Design the cross that carries four swinging buckets at 4,700 rpm. Datum: shaft axis and the plane of the pivots.

- Each bucket hangs between two steel pins, 113 mm from the shaft. A pin's seat is 34 mm across and 27 mm long, 0.015 to 0.04 mm tight, shrunk in with a retaining compound; its flange seats 68 mm from the bucket's centre.
- A bucket is 132 mm wide over its ears. Swinging up by 90°, its cap sweeps 73 mm round the pivots.
- The motor's taper is 35 mm across at 33 mm below datum and narrows by 0.36 mm per mm over 50 mm. An M10 screw with a 23 mm washer presses from above with 5 kN. 
- A sensor 36 mm below datum reads two 6 × 3 mm magnets on radius 30, opposite each other.

Each bucket pulls with 41 kN. Stay near a third of yield. It is autoclaved at 121 °C. 600 a year.

Strength for weight decides the material: 7075-T6 allows 168 MPa at a third of yield. I forge the cross, mill it on five axes, hard anodise it against steam, and balance it.

The bays are 136 mm wide, 2 mm a side more than the ears, and 74.5 mm in radius toward the hub, which clears the cap by 1.5 mm. Between two bays that leaves necks 10.8 mm wide and 66 mm high. A neck carries 29 kN from its two buckets and an estimated 40 kN from its own arm and pins: 69,000 / (10.8 × 66) = 97 MPa.

Each pair of pin seats is bored in line right through the arms. At 121 °C a seat grows 0.045 mm more than its steel pin, so in the autoclave only the retaining compound holds and seals the pins. At the seats' edge I estimate 170 MPa, just over the limit, to be tested.

The tapered bore is 3 mm deeper than the shaft's taper, so the cone seats before the end touches. Two pockets underneath hold the magnets.

CAD program (FreeCAD, mm):

```python
"""Rotor."""

import FreeCAD as App
import Part
from FreeCAD import Vector
from math import hypot, sqrt

PIVOT_R = 113
ARM_EDGE, ARM_H, BAY_R = 3, 66, 74.5
HUB_FOOT = -ARM_H / 2
FORK_IN, FORK_OUT, FORK_END = 68, 96, 148
TAPER_R, TAPER_L, TAPER = 17.5, 50, 0.18  # drive taper, too steep to lock itself
PIN_SEAT = 34
MAGNET_R = 30


def around(shape):
    """Four copies of a shape about Z, a quarter turn apart."""
    return [shape.rotated(Vector(0, 0, 0), Vector(0, 0, 1), angle) for angle in (0, 90, 180, 270)]


def upright_edges(shape):
    """The vertical edges of a prism centred on z = 0."""
    return [e for e in shape.Edges if abs(e.CenterOfMass.z) < 0.01]


def rotor_arms():
    """Four forked arms; each bay clears the swing of a capped bucket."""
    corners = [
        (FORK_END, -FORK_OUT), (FORK_END, FORK_OUT), (FORK_OUT, FORK_END), (-FORK_OUT, FORK_END),
        (-FORK_END, FORK_OUT), (-FORK_END, -FORK_OUT), (-FORK_OUT, -FORK_END), (FORK_OUT, -FORK_END),
    ]
    points = [Vector(x, y, HUB_FOOT) for x, y in corners]
    arms = Part.Face(Part.makePolygon(points + points[:1])).extrude(Vector(0, 0, ARM_H))
    arms = arms.makeFillet(16, upright_edges(arms))

    # The bay is round towards the hub and open outwards
    z = HUB_FOOT - 1
    x = -sqrt(BAY_R**2 - FORK_IN**2)
    start, end = Vector(x, -FORK_IN, z), Vector(x, FORK_IN, z)
    sides = Part.makePolygon([start, Vector(BAY_R + 1, -FORK_IN, z), Vector(BAY_R + 1, FORK_IN, z), end])
    arc = Part.Arc(end, Vector(-BAY_R, 0, z), start).toShape()
    bay = Part.Face(Part.Wire(sides.Edges + [arc])).extrude(Vector(0, 0, ARM_H + 2))
    bay = bay.makeFillet(12, [e for e in upright_edges(bay) if e.CenterOfMass.x < -1])
    arms = arms.cut(around(bay.translated(Vector(PIVOT_R, 0, 0))))

    tips = [
        e for e in upright_edges(arms)
        if abs(hypot(e.CenterOfMass.x, e.CenterOfMass.y) - hypot(FORK_END, FORK_IN)) < 0.01
    ]
    return arms.makeFillet(4, tips)


part = rotor_arms()
part = part.makeFillet(ARM_EDGE, [e for e in part.Edges if abs(e.CenterOfMass.z) > ARM_H / 2 - 0.01])

taper_bore = Part.makeCone(TAPER_R, TAPER_R - TAPER * (TAPER_L + 3), TAPER_L + 3, Vector(0, 0, HUB_FOOT))
taper_bore = taper_bore.fuse(Part.makeCylinder(5.5, ARM_H, Vector(0, 0, HUB_FOOT)))
part = part.cut(taper_bore)

pin_seat = Part.makeCylinder(PIN_SEAT / 2, 3 * FORK_END, Vector(PIVOT_R, -1.5 * FORK_END, 0), Vector(0, 1, 0))
part = part.cut(around(pin_seat))

magnets = [Part.makeCylinder(6.1 / 2, 3, Vector(x, 0, HUB_FOOT)) for x in (-MAGNET_R, MAGNET_R)]
part = part.cut(magnets)  # identity magnets, bedded in heat-cured epoxy

result = part.removeSplitter()
Part.show(result)
```
